Each hand of our toy robot carries a dark plate on its outer side, purely for looks. We need 400,000 a year, two for each robot.

Take the middle of the hand's outer flat as datum. The flat lies between two shoulders about 1 mm high. It is 16.8 mm high in the middle, about 17.1 mm at its front and back edges, and up to about 16.5 mm from front to back. At the datum there is a window, 4.5 mm high in the middle, 4.1 mm at its front and back ends, and 6.2 mm front to back, through a wall 1.6 mm thick. The hand is made of a front and a back half that meet on the vertical plane through the window's middle. Behind the wall there is at least 3.5 mm of free depth.

The plate must not stand more than 6 mm out from the flat, or it would pass the forearm. It carries no load, but a child will pry at its edge with a fingernail and must not get it off. It has to fit either hand.

Since the hand closes round the plate, no glue or screw is needed: a T on the back lies through the window and the two halves trap it. The T's neck is 4 mm high, its head 6.8 mm, so the head overlaps the window by more than 1 mm above and below. To pull it out, a child would have to break the head or the wall.

The plate is moulded in black ABS and parts down its middle, front from back. The T and the plate's back therefore taper slightly both ways from that line, and the gate sits on the T, where nobody sees it.

The face is 16.5 mm high and just under 14 mm wide. It bulges from about 2.5 mm at the sides to 4.5 mm in the middle, inside the 6 mm limit. Its edges lean in by 12° and its corners are rounded by 2.5 mm, which gives a fingernail little to catch. It is symmetric front to back, so one mould serves both hands.

The part in build123d (millimetres):

```python
"""Hand plate."""

import math
from itertools import accumulate
from build123d import *

DRAFT = 0.7
HAND_PLATE = (-43, 16.5, 14, 4.5)
FACE_ON = Plane.XZ


def slope(degrees):
    return math.tan(math.radians(degrees))


def whole(half):
    """A symmetric outline from its right half, which runs upward."""
    return [*half, *((-u, v) for u, v in half[::-1] if u)]


def spread(outline, by):
    """A counter-clockwise outline, moved outward."""
    moved = []
    for before, here, after in zip(outline[-1:] + outline[:-1], outline, outline[1:] + outline[:1]):
        a, b = (Vector(here) - Vector(before)).normalized(), (Vector(after) - Vector(here)).normalized()
        out = Vector(a.Y + b.Y, -a.X - b.X) / max(1 + a.dot(b), 0.5)
        moved.append((here[0] + by * out.X, here[1] + by * out.Y))
    return moved


def prism(plane, outline, start, end, draft=DRAFT, smooth=False, corner=0):
    """The outline, true at start, drawn along the plane's normal to end and narrowing by the draft."""
    wires = []
    for level, points in ((start, outline), (end, spread(outline, -abs(end - start) * slope(draft)))):
        points = [plane.from_local_coords((u, v, level)) for u, v in points]
        if smooth:
            steps = [0, *accumulate(math.dist(a, b) for a, b in zip(outline, outline[1:] + outline[:1]))]
            wires.append(Wire([Edge.make_spline(points, periodic=True, parameters=steps)]))
        else:
            face = Face(Wire.make_polygon(points))
            wires.append((face.fillet_2d(corner, face.vertices()) if corner else face).outer_wire())
    return Solid.make_loft(wires, ruled=True)


def block(plane, u0, u1, v0, v1, start, end, draft=DRAFT, corner=0):
    (u0, u1), (v0, v1) = sorted((u0, u1)), sorted((v0, v1))
    return prism(plane, [(u0, v0), (u1, v0), (u1, v1), (u0, v1)], start, end, draft, corner=corner)


def two_way(plane, u0, u1, v0, v1, reach, draft=1):
    """A block across the parting, drafted both ways."""
    with BuildPart() as solid:
        add([block(plane, u0, u1, v0, v1, 0, side * reach, draft) for side in (1, -1)])
    return solid.part


_, high, wide, thick = HAND_PLATE
with BuildPart() as plate:
    with BuildSketch(Plane.XY):
        with BuildLine():
            Polyline((2, -wide / 2), (0.12, -wide / 2), (0, 0), (0.12, wide / 2), (2, wide / 2))
            ThreePointArc((2, wide / 2), (thick, 0), (2, -wide / 2))
        make_face()
    extrude(amount=high, both=True)
    with BuildSketch(Plane.YZ) as outline:
        Polygon(whole([(wide / 2 - 0.9, -high / 2 + 0.5), (wide / 2 - 0.1, 0), (wide / 2 - 1.6, high / 2 - 0.5), (0, high / 2)]) + [(0, -high / 2)], align=None)
        fillet(outline.vertices(), 2.5)
    extrude(amount=thick + 1, taper=12, mode=Mode.INTERSECT)
    add(two_way(FACE_ON, -2, 0.5, -2, 2, 3))  # a T that the arm's halves trap
    add(two_way(FACE_ON, -3.2, -1.9, -3.4, 3.4, 3))

result = plate.part
```
